- Squeezes a slit hub onto a servo motor's plain 19 mm shaft.
- Hub: four steel fingers, 24.98 outside, with 15.1 mm between a bead and a circlip for this part.
- Torque to hold by friction: 24.7 N m at peak, reversing, with a good margin.
- It spins at up to 6,000 rpm in a 64 mm bore, so it must be balanced, and nothing may stick out.
- Tightened by hand through one 10 mm hole in the housing. The hole's centreline crosses the shaft at right angles, 18 mm off the axis, level with the middle of the 15.1.
- 1,000 a year, for life in a closed dry room up to 90 °C.

The hole in the housing puts one screw 18 mm off the axis. An M6 x 25 in grade 12.9, at 16 N m, pulls about 13 kN. The collar hinges on the far side, on 3.5 mm of metal left outside a 10 mm hole, and that lever puts about 22 kN on the shaft. At a friction of 0.15 this holds over 60 N m.

I turn it from tempered 42CrMo4, as the thread and the hinge both work hard, then drill, tap and slit it. It is 55 across, 4.5 clear of the bore all round, and 15 wide, which leaves 0.1 of float. The screw's seat is sunk to 8 mm from the centre plane, so the head stays within the rim.

Slit and counterbore make the screw's side light, and the hinge hole opposite balances them. The counterbore also lies to one side of the slit, so a 6.8 hole on the other side makes up for that.

CAD program (CadQuery, mm):

```python
"""Clamp collar."""

import cadquery as cq

LEAD = 0.5  # lead-in chamfer
CLEARANCE = {6: 6.6, 8: 8.4}  # ISO 273; only the M6 hole is used here
SLIT_W = 2
COLLAR_D = 55
COLLAR_BORE = 25
COLLAR_W = 15
CLAMP_M = 6
CLAMP_OFFSET = 18
CLAMP_SEAT = 8
BALANCE_D, TRIM_D, BALANCE_R = 10, 6.8, 19
M6_BORE_D = 11

collar = (
    cq.Workplane("XY")
    .circle(COLLAR_D / 2)
    .circle(COLLAR_BORE / 2)
    .extrude(COLLAR_W)
    .edges("%CIRCLE")
    .chamfer(LEAD)
)

balance = cq.Workplane("XY").center(0, -BALANCE_R).circle(BALANCE_D / 2).extrude(COLLAR_W)
slit = (
    cq.Workplane("XY")
    .center(0, COLLAR_D / 2 - BALANCE_R)
    .rect(SLIT_W, COLLAR_D)
    .extrude(COLLAR_W)
)
trim = cq.Workplane("XY").center(BALANCE_R, 0).circle(TRIM_D / 2).extrude(COLLAR_W)
collar = collar.cut(balance).cut(slit).cut(trim)

clearance = (
    cq.Workplane("YZ", origin=(0, CLAMP_OFFSET, COLLAR_W / 2))
    .circle(CLEARANCE[CLAMP_M] / 2)
    .extrude(-COLLAR_D / 2)
)
seat = (
    cq.Workplane("YZ", origin=(-CLAMP_SEAT, CLAMP_OFFSET, COLLAR_W / 2))
    .circle(M6_BORE_D / 2)
    .extrude(-(COLLAR_D / 2 - CLAMP_SEAT))
)
thread = (
    cq.Workplane("YZ", origin=(0, CLAMP_OFFSET, COLLAR_W / 2))
    .circle(CLAMP_M / 2)
    .extrude(COLLAR_D / 2)
)

result = collar.cut(clearance).cut(seat).cut(thread)
```
